This part carries everything on a 57 g racing quadcopter. Datum: frame centre, nose +x.

- Four rubber motor cups on the diagonals, 50 mm out. Each has a groove 1 mm high and 11 mm across, with a key 4.8 mm wide that reaches 6.2 mm from the cup's axis toward the centre.
- Four posts above, on the diagonals 19 mm out, held by M2.5 screws from below.
- A camera board, 12 mm wide and 1.2 mm thick, stands through the part with its rear face at x = 16.3.
- A 1 mm rubber band holds a 45 x 25 mm cell underneath. It hooks on by hand at both flanks, near y = ±12, and must not slip off.
- A 1.8 x 0.8 mm cable tie passes through at x = -18.3, round a tongue 3.4 mm wide centred on y = -5.

Each motor lifts 0.32 N. Falls of 2 m onto grass are normal. The craft sells cheaply, every gram counts, and we need 5,000 a year. The electronics above are insulated.

The cups' grooves set a 1 mm sheet. Carbon laminate is lighter and springs back, but for a cheap craft I take 7075-T6, routed in one set-up and black anodised.

The arms narrow to 6.5 mm and end in 14.3 mm rings, which leave 1.65 mm round each hole. The key points inward, where the arm backs it. They are weakest through the screw holes, 19 mm from the centre, where 6.6 mm of the arm's 9.3 mm is left, so full lift gives 0.32 × 31 / (6.6 / 6) = 9.0 MPa. Crashes are the real load: I expect a permanent bend from about 18 N at a motor, to be tested.

Each flank has a T-head 11 mm wide on a 5.6 mm neck. Its undercut rises at 30°, so an outward pull, as the 25 mm wide cell gives, draws the band into its seat. The band and camera slots are 1.6 mm wide, and no inside corner is tighter than 0.8 mm, so one small cutter does the whole outline. Two 2.2 mm holes, 4.2 mm apart, take the tie.

The part in CadQuery (millimetres):

```python
"""Bottom plate."""

import math
import cadquery as cq

WHEELBASE = 100
MOTOR_R = WHEELBASE / 2
PLATE_T = 1
RING_D, RING_HOLE = 14.3, 11
WAIST_AT, WAIST_W, ROOT_R, FLANK_R = 33, 6.5, 70, 16
NOSE_X, NOSE_R = 22.7, 15  # the tail has the nose's arc
CORNER_R = 1
KEY_W, KEY_R = 4.8, 6.2  # clocks each motor cup
NOTCH_X, NOTCH_Y, NOTCH_W = 3.6, 12, 1.6  # the seats of the battery band
HOOK_W, HOOK_Y, HOOK_RAKE, HOOK_R = 11, 14.8, 30, 0.5  # the T-head of each side tab is undercut, so a pull seats the band deeper
POST_R = 19
SCREW_HOLE = 2.7
TONGUE_Y = -5
TONGUE_W = 3.4
LEAD_TIE_X = -18.3
TIE_HOLE = 2.2
CAM_X = 16.3
CAM_W = 12
CAM_T = 1.2
SLOT_PLAY = 0.4  # the camera's board stands in this slot, which helps to take a knock on the camera
TIE_T = 0.8


def corners_near(body, points):
    uprights = body.edges("|Z")
    return body.newObject(
        [uprights.edges(cq.selectors.NearestToPointSelector((x, y, PLATE_T / 2))).val() for x, y in points]
    )


def four(x, y):
    return [(sx * x, sy * y) for sx in (1, -1) for sy in (1, -1)]


def key_hole():
    """The cup's groove and the arm's hole, with the key toward the frame's centre (-x)."""
    key = (
        cq.Workplane("XY")
        .center(-KEY_R / 2, 0)
        .rect(KEY_R, KEY_W)
        .extrude(PLATE_T)
        .edges("|Z")
        .fillet(0.8)
    )
    return cq.Workplane("XY").circle(RING_HOLE / 2).extrude(PLATE_T).union(key)


def on_arm(x, y):
    """A point given along and across the arm at 45 degrees."""
    return ((x - y) / math.sqrt(2), (x + y) / math.sqrt(2))


def arms():
    ring, waist = RING_D / 2, WAIST_W / 2
    neck_r = ((MOTOR_R - WAIST_AT) ** 2 + waist ** 2 - ring ** 2) / (2 * (ring - waist))
    share = ring / (ring + neck_r)
    touch_x, touch_y = MOTOR_R - (MOTOR_R - WAIST_AT) * share, (waist + neck_r) * share

    # the flank's arc is tangent to the root arcs of two arms
    root_x, root_y = on_arm(WAIST_AT, waist + ROOT_R)
    flank_y = root_y - math.sqrt((ROOT_R - FLANK_R) ** 2 - root_x ** 2)
    reach = ROOT_R / (ROOT_R - FLANK_R)
    flank_end = (root_x * (1 - reach), root_y + (flank_y - root_y) * reach)
    side_x = root_y - math.sqrt(ROOT_R ** 2 - root_x ** 2)  # where the root arcs meet under the nose

    return (
        cq.Workplane("XY")
        .moveTo(0, flank_y - FLANK_R)
        .radiusArc(flank_end, -FLANK_R)
        .radiusArc(on_arm(WAIST_AT, waist), -ROOT_R)
        .radiusArc(on_arm(touch_x, touch_y), -neck_r)
        .threePointArc(on_arm(MOTOR_R + ring, 0), on_arm(touch_x, -touch_y))
        .radiusArc(on_arm(WAIST_AT, -waist), -neck_r)
        .radiusArc((side_x, 0), -ROOT_R)
        .lineTo(0, 0)
        .close()
        .extrude(PLATE_T)
        .mirror("YZ", union=True)
        .mirror("XZ", union=True)
    )


def bottom():
    noses = (
        cq.Workplane("XY")
        .slot2D(2 * NOSE_X, 2 * NOSE_R)
        .extrude(PLATE_T)
        .intersect(cq.Workplane("XY").rect(2 * NOSE_X + 2, 2 * NOTCH_Y).extrude(PLATE_T))
    )
    body = arms().union(noses)
    return corners_near(body, four(17.5, 11)).fillet(1.5 * CORNER_R)


def camera_slot():
    """Its round ends clear the corners of the camera's board."""
    return (
        cq.Workplane("XY")
        .center(CAM_X + CAM_T / 2, 0)
        .slot2D(CAM_W + CAM_T, CAM_T + SLOT_PLAY, 90)
        .extrude(PLATE_T)
    )


def band_slots():
    """Each runs in beside a T-head and turns back under it to the band's seat."""
    mouth = (HOOK_W + NOTCH_W) / 2
    rake = math.radians(HOOK_RAKE)
    knee = NOTCH_Y - (mouth - NOTCH_X) * math.tan(rake)
    bend = (NOTCH_W / 2 + HOOK_R) / math.tan((math.pi / 2 - rake) / 2)  # from the knee to each end of its arc
    return (
        cq.Workplane("XY")
        .moveTo(mouth, HOOK_Y + NOTCH_W)
        .lineTo(mouth, knee + bend)
        .tangentArcPoint((mouth - bend * math.cos(rake), knee + bend * math.sin(rake)), relative=False)
        .lineTo(NOTCH_X, NOTCH_Y)
        .offset2D(NOTCH_W / 2)
        .extrude(PLATE_T)
        .mirror("YZ", union=True)
        .mirror("XZ", union=True)
    )


plate = (
    bottom()
    .union(cq.Workplane("XY").rect(HOOK_W + NOTCH_W, 2 * HOOK_Y).extrude(PLATE_T))
    .cut(band_slots())
    .cut(camera_slot())
)
plate = corners_near(plate, four(HOOK_W / 2, HOOK_Y) + four(HOOK_W / 2 + NOTCH_W, HOOK_Y)).fillet(HOOK_R)

hole = key_hole().translate((MOTOR_R, 0, 0))
for angle in (45, 135, 225, 315):
    plate = plate.cut(hole.rotate((0, 0, 0), (0, 0, 1), angle))

screw_holes = cq.Workplane("XY").polarArray(POST_R, 45, 360, 4).circle(SCREW_HOLE / 2).extrude(PLATE_T)
tie_holes = (
    cq.Workplane("XY")
    .pushPoints([(LEAD_TIE_X, TONGUE_Y + side * (TONGUE_W + TIE_T) / 2) for side in (1, -1)])
    .circle(TIE_HOLE / 2)
    .extrude(PLATE_T)
)

result = plate.cut(screw_holes).cut(tie_holes)
```
